- Lit body section of a stage robot; it joins two swivels at a right angle. The outline must run on smoothly at any swivel angle.
- Datum: centre of its floor, z up; the mouth faces −x.
- Below: an 88 mm round section; a collar of 34.6 mm, 2 mm high; a 5 mm peg, 2.5 mm high, at 180° and two M2.5 threads at −62 and 118°, all at radius 21.5 mm. Light comes up between radius 29.5 and 41 mm.
- Mouth: plane at x −44.5, axis at z 44.5. It takes a housing of 78 mm, 9 mm deep, then a 45° step to 76 mm, which reaches 27.5 mm in and ends in a 1 mm chamfer. Key: 6 mm wide, on top, out to radius 38.8 mm, 16 mm deep. Screws: 2.2 mm, 6 mm deep, 23, 100 and 233° from the key, anticlockwise seen from outside. A servo reaches 56.5 mm in.
- Load: 6.3 N m about the mouth's axis, briefly; on the upper of a robot's two elbows, the same about the floor's axis.
- 10 a year, dry rooms.

If both ends are the same circle, the outline stays smooth at any angle, so the body is a quarter torus, 88 mm across. Its bend radius is 44.5 mm; below 44 mm the tube would fold into itself.

It has to glow without layer lines, and ten a year pay for no mould: white PA12, sintered, with a 1.6 mm wall. It stands on its mouth in the machine, so the housing's seat is an upright bore, and the powder leaves there.

The 3 mm floor has a 35 mm hole that centres it. The peg's slot is 5.2 mm wide but 5.6 mm long, so the peg sets only the angle. Five ports let the light in. Two 5.2 mm bores lead a driver through the shell to the floor's screws. Should the screws' grip slip, 6.3 N m pushes on the peg with 293 N at 21.5 mm; on its 5 by 1.9 mm below the chamfer that is 31 MPa, and PA12 yields at about 45 MPa.

At the mouth an 11 mm collar thickens the wall to 4.8 mm. Three radial screws share the 6.3 N m, 54 N each at 39 mm. In 2.6 mm of wall that presses with 9 MPa. Further in, the housing only just clears the top of the bend: its chamfer starts 26.5 mm in and 82.5 mm up, 86.65 mm from the bend's axis, and the wall lies at 86.9 mm. Sintering can be 0.3 mm out and use up those 0.25 mm, so try a housing in each shell and scrape the wall where it touches; 1.3 mm is left there.

The model, in FreeCAD:

```python
"""Elbow. Its floor lies on z = 0 and is screwed to a rotor; its mouth takes the next joint unit."""

import math
import FreeCAD as App
import Part
from FreeCAD import Vector

TUBE_R = 44
BEND_R = 44.5
WALL = 1.6
FLOOR = 3
ACCESS_D = 5.2
LINK_SCREW_R, LINK_SCREW_ANGLE = 21.5, -62
PILOT_R = 17.5
PEG_D = 5
PEG_ANGLE = 180
PEG_FLOAT = 0.2  # its slot is this much longer at each end, so the pilot alone centres the link
PORT_RS, PORT_ARC, PORT_STEP = (29.5, 41), 48, 60  # openings in the floors that let the light into the shells
LINK_CLEAR = 3.1  # ISO 273 coarse for M2.5: pilot and peg locate a link, and its screws only clamp it
TAP22_CLEAR = 2.5
HOUSING_R, HOUSING_BODY_R, HOUSING_STEP = 39, 38, 9
SEAT_PLAY = 0.2
KEY_W, KEY_L = 6, 7  # clocks the housing in its shell
ELBOW_SCREW_ANGLES, ELBOW_SCREW_DEPTH, ELBOW_SCREW_SEAT = (23, 100, 233), 6, 41.8
X, Y, Z = Vector(1, 0, 0), Vector(0, 1, 0), Vector(0, 0, 1)


def polar(r, angle, z=0):
    return Vector(r * math.cos(math.radians(angle)), r * math.sin(math.radians(angle)), z)


def radial(r, angle, z):
    """A place on a round wall, its z pointing outward."""
    turn = App.Placement(Vector(), App.Rotation(Z, angle))
    return turn * App.Placement(Vector(r, 0, z), App.Rotation(Y, 90))


def disc(r):
    return Part.Face(Part.Wire(Part.makeCircle(r)))


def half_section(*corners):
    """A closed outline of (r, z) corners, to revolve about z."""
    points = [Vector(r, 0, z) for r, z in corners]
    return Part.Face(Part.makePolygon(points + points[:1]))


def ring_sector(radii, middle, arc):
    """A piece of a flat ring, centred on an angle."""
    inner, outer = radii
    start, end = middle - arc / 2, middle + arc / 2
    return Part.Face(Part.Wire([
        Part.makeLine(polar(inner, start), polar(outer, start)),
        Part.Arc(polar(outer, start), polar(outer, middle), polar(outer, end)).toShape(),
        Part.makeLine(polar(outer, end), polar(inner, end)),
        Part.Arc(polar(inner, end), polar(inner, middle), polar(inner, start)).toShape(),
    ]))


def light_ports(first, count):
    """The openings between the spokes of a floor."""
    ports = []
    for k in range(count):
        port = ring_sector(PORT_RS, first + k * PORT_STEP, PORT_ARC).extrude(Z * FLOOR)
        uprights = [e for e in port.Edges if abs(e.CenterOfMass.z - FLOOR / 2) < 1e-4]
        ports.append(port.makeFillet(2, uprights))
    return ports


def peg_slot():
    """Takes a peg closely across, and leaves it room along the radius."""
    r = (PEG_D + SEAT_PLAY) / 2
    near = polar(LINK_SCREW_R - PEG_FLOAT, PEG_ANGLE)
    far = polar(LINK_SCREW_R + PEG_FLOAT, PEG_ANGLE)
    along, across = polar(r, PEG_ANGLE), polar(r, PEG_ANGLE + 90)
    slot = Part.Face(Part.Wire([
        Part.Arc(far - across, far + along, far + across).toShape(),
        Part.makeLine(far + across, near + across),
        Part.Arc(near + across, near - along, near - across).toShape(),
        Part.makeLine(near - across, far - across),
    ]))
    return slot.extrude(Z * FLOOR)


def housing_seat(depth):
    """The room that a joint housing takes in a shell, with its lead-in, its conical shoulder and its keyway."""
    mouth, body = HOUSING_R + SEAT_PLAY, HOUSING_BODY_R + SEAT_PLAY
    step = -HOUSING_STEP + SEAT_PLAY
    seat = half_section(
        (0, 0), (mouth + 0.4, 0), (mouth, -0.4), (mouth, step),
        (body, step - mouth + body), (body, -depth), (0, -depth),
    ).revolve(Vector(), Z, 360)
    key_w, key_h = KEY_W + SEAT_PLAY, HOUSING_STEP + KEY_L + 0.5
    key = Part.makeBox(HOUSING_R, key_w, key_h, Vector(0, -key_w / 2, -key_h))
    return seat.fuse(key).removeSplitter()


LINK_SCREWS = [polar(LINK_SCREW_R, LINK_SCREW_ANGLE + turn) for turn in (0, 180)]
OUTLET = App.Placement(Vector(-BEND_R, 0, BEND_R), App.Rotation(Y, -90))  # an elbow's upper mouth

bend = (Vector(-BEND_R, 0, 0), Vector(0, -1, 0))
collar = HOUSING_STEP + 2
room = disc(TUBE_R - WALL).revolve(*bend, 90)
room = room.common(Part.makeBox(2 * TUBE_R, 2 * TUBE_R, 2 * TUBE_R, Vector(collar - BEND_R, -TUBE_R, FLOOR)))

elbow = disc(TUBE_R).revolve(*bend, 90)
elbow = elbow.cut(room)
elbow = elbow.cut(housing_seat(collar + 1).transformed(OUTLET.toMatrix()))

pilot = half_section((0, 0), (PILOT_R + 0.4, 0), (PILOT_R, 0.4), (PILOT_R, FLOOR), (0, FLOOR))
openings = [pilot.revolve(Vector(), Z, 360)]
openings += light_ports(-2 * PORT_STEP, 5)
openings.append(peg_slot())
for at in LINK_SCREWS:
    openings.append(Part.makeCylinder(LINK_CLEAR / 2, FLOOR, at))
    openings.append(Part.makeCylinder(ACCESS_D / 2, BEND_R + TUBE_R, at + Z * FLOOR))
for angle in ELBOW_SCREW_ANGLES:
    place = (OUTLET * radial(ELBOW_SCREW_SEAT, angle, -ELBOW_SCREW_DEPTH)).toMatrix()
    openings.append(Part.makeCylinder(ACCESS_D / 2, 6).transformed(place))
    openings.append(Part.makeCylinder(TAP22_CLEAR / 2, 3, Vector(0, 0, -3)).transformed(place))
for opening in openings:
    elbow = elbow.cut(opening)

result = elbow.removeSplitter()
Part.show(result)
```
